- Rear shell of a dancing toy pig's body. Datum: seam y 0, front -y, centre x 0, z from the floor.
- Front shell: ABS, z 53 to 99, 55 mm wide, with half of a right sleeve that rises to z 109 and out to x -38. Screw bosses at (x, z) (-22.5, 75.5) on the seam, (8, 85) at y -10, and (±15.5, 73) at y -2.6.
- Two 5 x 5 mm rods at x ±15.5 carry the body. Their round heads, centred at z 73, have eyes for a 2.3 mm shank. They rise unequally, so the body tilts 7 degrees.
- Fixed legs: round the rods, 12 mm at z 56, narrowing to 11.2 mm at their top, z 70.
- Neck: 24 mm, flange 28 mm with the middle of its top at (0.5, 94.5), leaning 5 degrees left.
- Right forearm: fixed 8.4 mm spigot at (-32.7, 105), 40 degrees from upright, with a 2.4 mm peg into each shell 6 mm down it.
- Left arm: axis from (29.6, 87), 30 degrees down inward; 8.6 mm journal 6.3 to 9.3 mm along it, an 11 mm flange behind that, 3.4 mm stem to 36 mm; a 5 mm wide lug on the flange must stop after 15 degrees each way.
- The 335 g toy may hang from it.
- 200,000 a year.

Every neighbour crosses the seam, so neck, forearm and shoulder seats are each half in this shell, and head and arms are simply laid in before it closes. It is green ABS, 1.8 mm thick, moulded straight to the rear.

The hips need most care, because a tightened screw must not clamp a rod. Beside each rod, two posts reach 5.24 mm across to the front shell. The rod is 5 mm thick, so 0.24 mm stays free. The hip screws sit in wells from behind, with their heads at y 8. A small nose stands on the left rod's head. The right one is set 0.1 mm higher, so the right screw becomes the pivot of the tilt.

The left arm's journal runs in an 8.8 mm seat and its stem in a second bearing far inside, which keeps the arm from wobbling. A pocket stops the arm's lug at one end of its swing. Two more screw wells close the seam, one through a tube that reaches forward to y -10.

The model, in build123d:

```python
"""Torso back."""

import math
from bisect import bisect
from itertools import accumulate
from build123d import *

WALL = 1.8
DRAFT, PIN_DRAFT = 1, 0.6
PILOT_D, CLEAR_D, BOSS_D = 1.9, 2.6, 4.6  # for 2.3 tapping screws
WELL_D, TUBE_D = 4.9, 7.3  # a screw head's well and the tube round it
SPIGOT = 1  # a boss enters its mate so far
STAGE_Z = 44
PIG_Y = 33.5
LEG_X = 15.5
HIP_Z = 73
HIP_RIB_HIGH = 5
HIP_WING = 4.6
HIP_SEAT = 8
HIP_EYE = 2.42
LEG_HOLE, LEG_ARCH_Z, LEG_ARCH_D = (8.8, 7.2), 57.5, 11
ROD_WIDE = 5
ROD_THICK = 5
SLIDE_PLAY = 0.12
CHEEK = ROD_THICK / 2 + SLIDE_PLAY
TORSO = [(53, -27, 27, -27.5, 25, 2.4, 0), (72, -27.5, 27.5, -28.5, 25.5, 2.4, 0), (81, -27, 24.5, -27.5, 24.5, 2.4, 0), (88, -25.5, 22.5, -25, 23, 2.3, 0), (99, -21, 21, -20, 20, 2, 0)]
BELLY_DOME = 13
HEAD_AT, HEAD_LEAN = (1, 0, 100), 5
CHIN_Z, COLLAR_R, COLLAR_THICK, COLLAR_DIP = -3.2, 24, 4, 1.5
NECK_R, NECK_FLANGE = 12, 14
TORSO_SCREWS = [(-22.5, 0, 75.5), (8, -10, 85)]
CUFF, CUFF_ANGLE = (-32.7, 105), 40
STUB_D, STUB_LONG, STUB_TAPER, STUB_PEG = 8.4, 10, 5, (6, 2.4, 4.9)  # the right forearm's spigot; its pegs' place, diameter and reach
RIGHT_SLEEVE = [(-22, -3, 5, -6.5, 6.5, 2, 0), (-13, -4.4, 5.2, -6.6, 6.6, 2, 0), (-5, -5.5, 5.5, -6.4, 6.4, 2, 0), (-0.5, -6, 5.9, -6, 6, 2, 0)]
SHOULDER = (29.6, 87)
ARM_DROOP = 5
SHOULDER_TILT, SHOULDER_STOPS = 30, (-15, 15)
LAND, JOURNAL_D, JOURNAL_END, FLANGE_D, FLANGE_THICK = 6.3, 8.6, 9.3, 11, 2.4  # from the shoulder along its axis
STEM_D, STEM_END, STOP_LUG = 3.4, 36, (5, 8.5)  # the lug's width and reach
UP, DOWN, ACROSS, BACK = Vector(0, 0, 1), Vector(0, 0, -1), Vector(1, 0, 0), Vector(0, 1, 0)
UPRIGHT = Plane((0, 0, 0), (0, 0, 1), (0, 1, 0))  # rows run up, the parting is y = 0
HEAD_PLACE = Location(HEAD_AT, (0, HEAD_LEAN, 0))
RAISED = Plane((CUFF[0], 0, CUFF[1]), Vector(0, 0, 1).rotate(Axis.Y, -CUFF_ANGLE), (0, 1, 0))
SHOULDER_AXIS, ARM_WAY = ACROSS.rotate(Axis.Y, -SHOULDER_TILT), -BACK.rotate(Axis.X, ARM_DROOP)
LOWERED = Plane((SHOULDER[0], PIG_Y, SHOULDER[1]), ARM_WAY, ARM_WAY.cross(SHOULDER_AXIS))
PIVOT = Plane((SHOULDER[0], 0, SHOULDER[1]), LOWERED.z_dir, -SHOULDER_AXIS).location  # in the torso: z runs inward, x toward the stop lug


def slope(angle):
    return math.tan(math.radians(angle))


def both(*spots):
    """Each spot and its mirror image across x = 0."""
    return [(side * x, *rest) for x, *rest in spots for side in (-1, 1)]


def cone(at, way, length, d, draft=0.0):
    """A pin of diameter d at its start, that grows along its way by the draft."""
    plane = Plane(at, z_dir=way)
    return Solid.make_cone(d / 2, d / 2 + length * slope(draft), length, plane) if draft else Solid.make_cylinder(d / 2, length, plane)


def pilot(at, way, length):
    """The hole for a tapping screw, from its mouth."""
    return cone(at, way, length, PILOT_D, -PIN_DRAFT)


def block(x0, x1, y0, y1, z0, z1):
    return Solid.make_box(abs(x1 - x0), abs(y1 - y0), abs(z1 - z0), Plane((min(x0, x1), min(y0, y1), min(z0, z1))))


def drafted(sketch, way, length, draft=DRAFT):
    """The sketch's faces drawn along the way, narrowing by the draft."""
    faces = [f if f.normal_at().dot(way) > 0 else -f for f in sketch.faces()]
    return [Solid.extrude_taper(f, f.normal_at() * length, draft) for f in faces]


def puck(r, thick, edge):
    """A disc about the origin with rounded edges."""
    with BuildPart() as disc:
        Cylinder(r, thick)
        fillet(disc.edges().filter_by(GeomType.CIRCLE), edge)
    return disc.part


def curve(knots, rows, at):
    """The row at a place between the knots, on curves that never overshoot the rows."""
    steps = [b - a for a, b in zip(knots, knots[1:])]
    rates = [[(v - u) / h for u, v in zip(a, b)] for a, b, h in zip(rows, rows[1:], steps)]
    slopes = [rates[0], *([2 * p * q / (p + q) if p * q > 0 else 0 for p, q in zip(a, b)] for a, b in zip(rates, rates[1:])), rates[-1]]
    k = min(max(bisect(knots, at) - 1, 0), len(steps) - 1)
    t, h = (at - knots[k]) / steps[k], steps[k]
    return [(1 + 2 * t) * (1 - t) ** 2 * a + t * (1 - t) ** 2 * h * p + t * t * (3 - 2 * t) * b + t * t * (t - 1) * h * q for a, b, p, q in zip(rows[k], rows[k + 1], slopes[k], slopes[k + 1])]


def section(x, y0, y1, z0, z1, n, mid, draft, side):
    """An oval across X of fullness n, whose halves lean in from the parting; side keeps one half."""
    y, half, edges = (y0 + y1) / 2, (y1 - y0) / 2, []
    for high in (z1 - mid, z0 - mid):
        lean = min(draft * abs(high), 0.6 * half)
        turns = [k * math.pi / 400 for k in range(401)]
        rise = [abs(math.sin(t)) ** (2 / n) if 0 < k < 400 else 0 for k, t in enumerate(turns)]
        fine = [Vector(x, y + (half - lean * r) * math.copysign(abs(math.cos(t)) ** (2 / n), math.cos(t)), mid + high * r) for t, r in zip(turns, rise)]
        run = [0, *accumulate((b - a).length for a, b in zip(fine, fine[1:]))]
        spots = [(bisect(run, s := run[-1] * k / 12) - 1, s) for k in range(1, 12)]
        points = [fine[0], *(fine[i] + (fine[i + 1] - fine[i]) * ((s - run[i]) / (run[i + 1] - run[i])) for i, s in spots), fine[-1]]
        ways = [Vector(0, -lean, way * high).normalized() * (run[-1] / 12) for way in (1, -1)]
        edges.append(Edge.make_spline(points, ways, parameters=list(range(13)), scale=False))
    return Wire([edges[side < 0], Edge.make_line((x, y0, mid), (x, y1, mid))] if side else edges)


def dome(row, depth):
    """Rows that close an end over the depth."""
    x, y0, y1, z0, z1, n, mid = row
    y = (y0 + y1) / 2
    return [(x + depth * (1 - math.sqrt(1 - f * f)), y + (y0 - y) * f, y + (y1 - y) * f, mid + (z0 - mid) * f, mid + (z1 - mid) * f, n, mid) for f in (0.08, 0.2, 0.3, 0.4, 0.5, 0.6, 0.7, 0.8, 0.87, 0.93, 0.97, 0.99, 1)]


def body(rows, wall=0.0, start=None, end=None, side=0, at=Plane.XY, count=20):
    """A smooth solid along X through the rows, with domes of the depths start and end.

    With a wall it is the room inside, which runs past open ends and past the parting."""
    rows = [(*r[:6], r[6] if len(r) > 6 else (r[3] + r[4]) / 2) for r in rows]
    near = lambda k: (rows[max(k - 1, 0)], rows[min(k + 1, len(rows) - 1)])
    lean = lambda k, i: (near(k)[1][i] - near(k)[0][i]) / (near(k)[1][0] - near(k)[0][0])
    rows = [(r[0], *(r[i] + wall * math.hypot(1, lean(k, i)) * (1 if i % 2 else -1) for i in range(1, 5)), *r[5:]) for k, r in enumerate(rows)]
    for way, how in ((1, start), (-1, end)):
        first, *rest = rows[::way]
        first = (first[0] + way * (wall if how else -bool(wall)), *first[1:])
        rows = ((dome(first, way * (how - wall)) if how else [first]) + rest)[::way]
    knots = [0, *accumulate(math.hypot(b[0] - a[0], max(abs(v - u) for u, v in zip(a[1:5], b[1:5]))) for a, b in zip(rows, rows[1:]))]
    rows = [curve(knots, rows, knots[-1] * k / (count - 1)) for k in range(count)]
    steep = [min(math.hypot(1, max(abs(lean(k, 1)), abs(lean(k, 2)))), 4) for k in range(count)]
    return Solid.make_loft([at * section(*r[:6], r[6] - side * bool(wall) * 0.3, slope(1.5) * s, side) for r, s in zip(rows, steep)])


def half_of(shape, side):
    return shape & block(-200, 200, 0, side * 200, -200, 200)


def collar_plane(side):
    """The top of the collar, which falls away from the seam."""
    return Plane(HEAD_PLACE * Location((0, 0, CHIN_Z - 0.1), (-side * COLLAR_DIP, 0, 0)))


def torso_room(side, wall):
    with BuildPart() as room:
        add(body(TORSO, wall, start=BELLY_DOME, side=side, at=UPRIGHT))
        split(bisect_by=collar_plane(side).offset(-wall), keep=Keep.BOTTOM)
    return room.part


def forearm_stub(play=0.0, start=0.0, end=STUB_LONG):
    """The right forearm's spigot with a peg into each half of the torso, or with play their socket."""
    at, d, reach = STUB_PEG
    spigot = cone((-start, 0, 0), -ACROSS, end - start, STUB_D + play - 2 * start * slope(STUB_TAPER), -STUB_TAPER)
    return [spigot, *[cone((-at, 0, 0), way, reach + play, d + play, -DRAFT) for way in (UP, DOWN)]]


def stop_lug(grow=0.0):
    """The lug on the left sleeve's flange, about the shoulder's axis; grown."""
    wide, reach = STOP_LUG
    root = JOURNAL_D / 2 + 2 * grow
    return block(root, reach + 2 * grow, -wide / 2, wide / 2, JOURNAL_END + 0.2 - grow, JOURNAL_END + 0.2 + FLANGE_THICK + grow)


def torso_openings(side):
    """The ways out for legs, neck, right forearm and left shoulder."""
    with BuildPart() as legs:
        with BuildSketch(Plane.XY.offset(STAGE_Z)):
            with Locations(*both((LEG_X, 0))):
                Ellipse(*LEG_HOLE)
        extrude(amount=TORSO[0][0] + BELLY_DOME - STAGE_Z)
        add([cone((x, 0, LEG_ARCH_Z), ACROSS * x, LEG_X, LEG_ARCH_D) for x in (-LEG_X, LEG_X)])
    neck = [cone((0, 0, CHIN_Z - WALL - 0.8), UP, 5, 2 * NECK_R + 0.3)] + [block(-1.6, 1.6, 0, -NECK_FLANGE - 0.2, CHIN_Z - WALL - 0.8, CHIN_Z + 2.4)] * (side < 0)
    sleeve = forearm_stub(0.06, -1, 2 * STUB_LONG)
    shoulder = [cone((0, 0, start), UP, long, d) for start, long, d in (
        (LAND - 3, 3, JOURNAL_D + 2), (LAND, JOURNAL_END - LAND, JOURNAL_D + 0.2), (JOURNAL_END, FLANGE_THICK + 1, FLANGE_D + 0.6), (STEM_END - 5, 5, STEM_D + 0.2))]
    return [*legs.solids(), *[HEAD_PLACE * s for s in neck], *[RAISED.location * s for s in sleeve], *[PIVOT * s for s in shoulder]]


def seam_posts(spots, side, reach):
    """What stands in a half shell for each screw: a boss in front, and the tube of a well behind."""
    if side > 0:
        return [cone(spot, BACK, reach, TUBE_D, PIN_DRAFT) for spot in spots]
    return [cone(spot, -BACK, reach, BOSS_D, PIN_DRAFT).cut(pilot(spot, -BACK, reach)) for spot in spots]


def seam_noses(spots, side):
    """What reaches into the other half: the bosses' spigots, and the ends of the longer tubes."""
    if side > 0:
        return [cone((x, y, z), BACK, -y, TUBE_D, PIN_DRAFT) for x, y, z in spots if y]
    return [cone(spot, BACK, SPIGOT, BOSS_D) for spot in spots]


def seam_wells(spots, grow=0.0):
    return [cone((x, y + SPIGOT + WALL - grow, z), BACK, 35, WELL_D + 2 * grow, PIN_DRAFT) for x, y, z in spots]


def seam_holes(spots, side):
    if side < 0:
        return [cone(spot, BACK, SPIGOT, PILOT_D) for spot in spots]
    return seam_wells(spots) + [hole for spot in spots for hole in (cone(spot, BACK, SPIGOT, BOSS_D + 0.2), cone(spot, BACK, 5, CLEAR_D))]


HIP_WELLS = both((LEG_X, HIP_SEAT - SPIGOT - WALL, HIP_Z))


def inner_rib(side, spot, long, thick, turn=0, end=0.0):
    """A rib from a half shell's wall toward the seam: its end is long by thick about the spot (x, z)."""
    root = 28
    grow = 2 * (root - end) * slope(PIN_DRAFT)
    with BuildSketch(Plane.XZ.offset(-side * root)) as plan:
        with Locations(Location(spot, turn)):
            Rectangle(long + grow, thick + grow)
    return drafted(plan.sketch, BACK * -side, root - end, PIN_DRAFT)[0]


def shoulder_rib(side, along, above):
    """A rib between two distances along the left shoulder's axis, and two above it."""
    middle = Vector(-sum(along) / 2, sum(above) / 2).rotate(Axis.Z, SHOULDER_TILT) + Vector(SHOULDER)
    return inner_rib(side, (middle.X, middle.Y), along[1] - along[0], above[1] - above[0], SHOULDER_TILT)


side = 1

top, hips, wing_z = collar_plane(side), both((LEG_X, HIP_Z)), HIP_Z - 0.4
link = 1.6 * (Vector(TORSO_SCREWS[0][::2]) - Vector(hips[0]))  # a web from the right hip through the side screw's post to the wall
with BuildPart() as room:
    add(torso_room(side, WALL))
    # the left shoulder's outer bearing, the stop of its lug and the far bearing of its stem
    add([shoulder_rib(side, along, above) for along, above in (
        ((LAND, JOURNAL_END), (-6, 5.6)), ((JOURNAL_END - 0.2, JOURNAL_END + FLANGE_THICK + 0.2), (5, STOP_LUG[1] + 0.5)), ((STEM_END - 2.6, STEM_END - 1.2), (-4, 4)))], mode=Mode.SUBTRACT)
    for x, z in hips:  # a ribbed boss behind each rod's eye
        add([cone((x, side * CHEEK, z), BACK * side, 27, BOSS_D, PIN_DRAFT), inner_rib(side, (x, wing_z), 2 * HIP_WING, 1.4, end=CHEEK), inner_rib(side, (x, z + HIP_RIB_HIGH / 2), 1.4, HIP_RIB_HIGH, end=CHEEK)], mode=Mode.SUBTRACT)
    web = inner_rib(side, tuple(Vector(hips[0]) + link / 2)[:2], link.length, 4 if side > 0 else 2.4, -link.get_signed_angle(ACROSS, UP), CHEEK)
    add(web.cut(cone(TORSO_SCREWS[0], -BACK, 38, CLEAR_D + 1)), mode=Mode.SUBTRACT)
    add(seam_posts(TORSO_SCREWS, side, 38), mode=Mode.SUBTRACT)
    if side > 0:
        add(seam_posts([(x, HIP_SEAT - WALL + 0.2, z) for x, z in hips], side, 25), mode=Mode.SUBTRACT)
with BuildPart() as torso:
    add(body(TORSO, start=BELLY_DOME, side=side, at=UPRIGHT))
    split(bisect_by=top.offset(-COLLAR_THICK / 2), keep=Keep.BOTTOM)
    add(half_of(top.offset(-COLLAR_THICK / 2).location * puck(COLLAR_R, COLLAR_THICK, COLLAR_THICK / 2 - 0.1), side))
    add(body(RIGHT_SLEEVE, side=side, at=RAISED, count=8))
    add(half_of(Plane(RAISED.origin - RAISED.x_dir * 1.1, RAISED.y_dir, RAISED.x_dir + BACK * side * slope(DRAFT)).location * puck(7, 2.2, 1), side))
    add(half_of(PIVOT * cone((0, 0, LAND), UP, JOURNAL_END - LAND, JOURNAL_D + 3.2), side))
    add(room.part, mode=Mode.SUBTRACT)
    add(seam_noses(TORSO_SCREWS, side))
    add(torso_openings(side) + seam_holes(TORSO_SCREWS, side), mode=Mode.SUBTRACT)
    add([PIVOT * stop_lug(0.6).rotate(Axis.Z, -angle) for angle in (*SHOULDER_STOPS, 0)], mode=Mode.SUBTRACT)
    for x, z in hips:  # noses stand on the rods' round heads, and so bring each eye in line with its screw; the right screw is the sway's pivot
        seat = z + ROD_WIDE / 2 + (0.1 if x < 0 else 0)
        add(block(x - 0.6, x + 0.6, side * (CHEEK + 0.1), side * 1.4, seat, seat + 1.2))
    if side > 0:  # two posts reach past each rod to the front boss, so that the hip screw can't pinch the rod
        with BuildSketch(Plane.XZ.offset(-CHEEK)) as posts:
            with Locations(*both((LEG_X, wing_z))), GridLocations(HIP_WING + ROD_WIDE / 2 + 0.5, 0, 2, 1):
                Rectangle(HIP_WING - ROD_WIDE / 2 - 0.5, 1.4)
        add(drafted(posts.sketch, -BACK, 2 * CHEEK, PIN_DRAFT))
        add(seam_wells(HIP_WELLS) + [cone((x, HIP_SEAT, z), -BACK, HIP_SEAT - CHEEK, HIP_EYE - 0.08, PIN_DRAFT) for x, z in hips], mode=Mode.SUBTRACT)
    else:
        add([pilot((x, -CHEEK, z), -BACK, 18) for x, z in hips], mode=Mode.SUBTRACT)

result = torso.part
```
